- Mounts a satellite antenna on top of a boat's post and gives it the conducting surface it needs below, at least 80 x 80 mm.
- Datum: the post's axis; x across the boat, y forward.
- The antenna has a flat base, 46 mm square, centred on the axis. Its two ears, 3 mm thick, have holes for M4 x 8 screws at x ±30.
- The post is 20 mm in x and 40 mm in y, with M5 threads at y ±10. A plastic cap 8 mm thick lies between, with clearance holes.
- The antenna covers the post's screws, so nothing may stand proud beneath it.
- Someone may lean on an edge with 150 N. Sun and rain.
- 10 a year.

A flat conducting plate is laser work: 5052-H32 aluminium, 90 mm square, with 6 mm corners and white powder coating against the weather.

The thickness is 5 mm for two reasons. An M4 x 8 screw has 5 mm left below the antenna's ear, so the plate can be tapped right through at x ±30 and needs no nuts. It also leaves room to sink the M5 heads: their countersinks are 11.2 mm across and 2.9 mm deep, so the antenna sits flat over them.

With 150 N on a side edge, 35 mm out from the post, the plate bends with 5.3 N m. Its modulus is 90 x 5² / 6 = 375 mm³, which gives 14 MPa, far below yield.

The part in FreeCAD (millimetres):

```python
"""Ground plane."""

import FreeCAD as App
import Part
from FreeCAD import Vector

GRID = 20
GROUND_PLANE = (90, 5)
ANTENNA_HOLES = 60
SIDES = (-1, 1)


def pair(pitch, at=(0, 0)):
    return [(at[0] + i * pitch / 2, at[1]) for i in SIDES]


def countersunk(d, head, depth):
    """What a countersunk screw needs, with the head's top at z = 0."""
    sink = (head - d) / 2
    shank = Part.makeCylinder(d / 2, depth - sink, Vector(0, 0, -depth))
    cone = Part.makeCone(d / 2, head / 2, sink, Vector(0, 0, -sink))
    return shank.fuse(cone)


def plate(size, radius, holes):
    """A flat piece with round corners and (x, y, d) holes."""
    part = Part.makeBox(*size, Vector(-size[0] / 2, -size[1] / 2, 0))
    corners = [e for e in part.Edges if e.BoundBox.ZLength > size[2] / 2]
    part = part.makeFillet(radius, corners)
    return part.cut([Part.makeCylinder(d / 2, size[2] + 2, Vector(x, y, -1)) for x, y, d in holes])


size, thick = GROUND_PLANE
plane = plate((size, size, thick), 6, [(x, y, 4) for x, y in pair(ANTENNA_HOLES)])  # tapped M4
screw = countersunk(5.5, 11.2, thick + 1)
plane = plane.cut([screw.translated(Vector(0, s * GRID / 2, thick)) for s in SIDES])

result = plane.removeSplitter()
Part.show(result)
```
